The plate closes the motor end of a linear stage's frame and carries the motor's bracket. Take heights from the machine bed, sideways distances from the centreline, and lengths outward from the frame's end face. The frame is 120 wide and has M5 threads at (±47, 24.5) and M3 at (±56, 48). A bearing support lies flush with it, with M4 threads at (±22, 57) and 4 mm dowels at (±11, 67) that stand out 4. The support is moved up to 0.25 mm sideways in assembly, and the plate follows it. A bearing housing, 33.96 in diameter at height 37, ends at 15 and must enter the bracket by 2. The bracket has a 5 mm floor, four 4.5 mm holes on a 42 circle and a loose hole for a 4 mm dowel, 29 below the axis. A cover 77 high ends behind the plate. End stops push outward with 3 kN along the housing's axis. Only the frame may touch the bed; 500 are needed a year.

Thickness follows from the bearing housing: it ends at 15 and must enter the bracket by 2, so the plate is 13 mm. It is milled from 6061-T6 plate in two set-ups and anodised.

The outline follows the 120 mm frame, then slopes up to 77 to hide the cover's end. It starts 0.5 above the bed, so the frame alone bears there.

Two M5 and two M3 screws take the 3 kN. It comes at 37, between the M5 at 24.5 and the M3 at 48, so the two M3 take 12.5/23.5 of it, 1.6 kN. With 5.03 mm² each they bear about 159 MPa; the M5, with 14.2 mm² each, bear about 49 MPa. Even class 8.8 screws yield only at 640 MPa. All heads are sunk to leave 3 mm of metal. The holes are wide, 5.8 for M5 and 3.7 for M3, because the plate is placed by the support's dowels and must follow its 0.25 mm.

The passage is 34.5 mm, so the housing goes through without being located twice. Four M4 threads on the 42 circle run right through the plate, and the bracket's dowel is pressed 6 deep.

The model, in build123d:

```python
"""Drive plate."""

import math
from build123d import *

LEAD_IN, EDGE_BREAK = 0.5, 0.3
REAM_STOCK, REAM_ROOM = 0.2, 0.6
AXIS_Z = 37
BASE_W = 120
BASE_H = 57
SIDE_Y = BASE_W / 2
FOOT_CHAMFER = 3
LOW_PORT, HIGH_PORT = (47, 24.5), (56, 48)  # screw ports, M5 and M3
DRIVE_T = 13
PLATE_GRIP = 3  # metal under the screw heads: the M3 go 9 and the M5 13 into their ports
PLATE_LIFT = 0.5  # the plate ends above the base's milled feet, which alone bear on the machine
PLATE_DRILLS = {5: (5.8, 10), 4: (4.5, 8), 3: (3.7, 6.3)}  # hole, counterbore: wide where the thread is an extruded port
RIDGE, EAVE, PLATE_SHOULDER_Z = (32, 77), (54, 70), 54
TIE = (22, 57)  # M4 from the plate into the bearing support
DOWEL, DOWEL_D, DOWEL_L, DOWEL_OUT = (11, 67), 4, 10, 4
DOWEL_PRESS = (DOWEL_D - 0.03, DOWEL_L - DOWEL_OUT)  # diameter, depth
DOWEL_SLIP = (DOWEL_D + 0.03, DOWEL_OUT + 0.5)
CARTRIDGE_PASSAGE = 34.5
BRACKET_PCD = 42
BRACKET_DOWEL = -29
DOWN = (Align.CENTER, Align.CENTER, Align.MAX)
SIDES = (-1, 1)


def pair(place):
    return [(side * place[0], place[1]) for side in SIDES]


def grid(length, width):
    return [(a * length / 2, b * width / 2) for b in SIDES for a in SIDES]


def bolt_circle(diameter, height=0, angle=45):
    """Four holes on a circle, each so many degrees from upright."""
    turn = math.radians(angle)
    return [(u, height + v) for u, v in grid(diameter * math.sin(turn), diameter * math.cos(turn))]


BRACKET_HOLES = bolt_circle(BRACKET_PCD, AXIS_Z)
PLATE_SCREWS = {5: pair(LOW_PORT), 4: pair(TIE), 3: pair(HIGH_PORT)}


def symmetric(*half):
    """A sketch from the corners (x, y) or (x, y, radius) of its right half, from the bottom up."""
    corners = [*half, *((-c[0], *c[1:]) for c in reversed(half))]
    with BuildSketch() as outline:
        Polygon(*(c[:2] for c in corners), align=None)
        for x, y, radius in (c for c in corners if len(c) == 3):
            fillet(outline.vertices().sort_by_distance((x, y, 0))[0], radius)
    return outline.sketch


def from_above(points, z):
    return Locations(*((x, y, z) for x, y in points))


def from_below(points, z=0):
    return Locations(*(Location((x, y, z), (180, 0, 0)) for x, y in points))


def bore(diameter, depth, lead_in=0.0):
    """A hole down from the current places, with a chamfer at its mouth."""
    Cylinder(diameter / 2, depth, align=DOWN, mode=Mode.SUBTRACT)
    if lead_in:
        Cone(diameter / 2, diameter / 2 + lead_in, lead_in, align=DOWN, mode=Mode.SUBTRACT)


def reamed(diameter, depth):
    bore(diameter, depth, EDGE_BREAK)
    bore(round(diameter) - REAM_STOCK, depth + REAM_ROOM)


def plate_outline():
    return symmetric((SIDE_Y - FOOT_CHAMFER, PLATE_LIFT), (SIDE_Y, PLATE_LIFT + FOOT_CHAMFER), (SIDE_Y, PLATE_SHOULDER_Z, 3),
                     (EAVE[0], BASE_H + 1, 4.5), (*EAVE, 3), (*RIDGE, 8))


def end_plate(thickness):
    """The plate before its passage and the bracket's holes; the face at Z = 0 lies against the base."""
    outline = plate_outline()
    with BuildPart() as plate:
        extrude(outline, thickness)
        for size, holes in PLATE_SCREWS.items():
            with from_above(holes, thickness):
                bore(PLATE_DRILLS[size][0], thickness)
                bore(PLATE_DRILLS[size][1], thickness - PLATE_GRIP)
        with from_below(pair(DOWEL)):
            reamed(*DOWEL_SLIP)
    return plate.part


blank = end_plate(DRIVE_T)
with BuildPart() as plate:
    add(blank)
    with from_below([(0, AXIS_Z)]):
        bore(CARTRIDGE_PASSAGE, DRIVE_T, LEAD_IN)
    with from_above(BRACKET_HOLES, DRIVE_T):
        bore(4, DRIVE_T)
    with Locations((0, AXIS_Z + BRACKET_DOWEL, DRIVE_T)):
        reamed(*DOWEL_PRESS)

result = plate.part
```
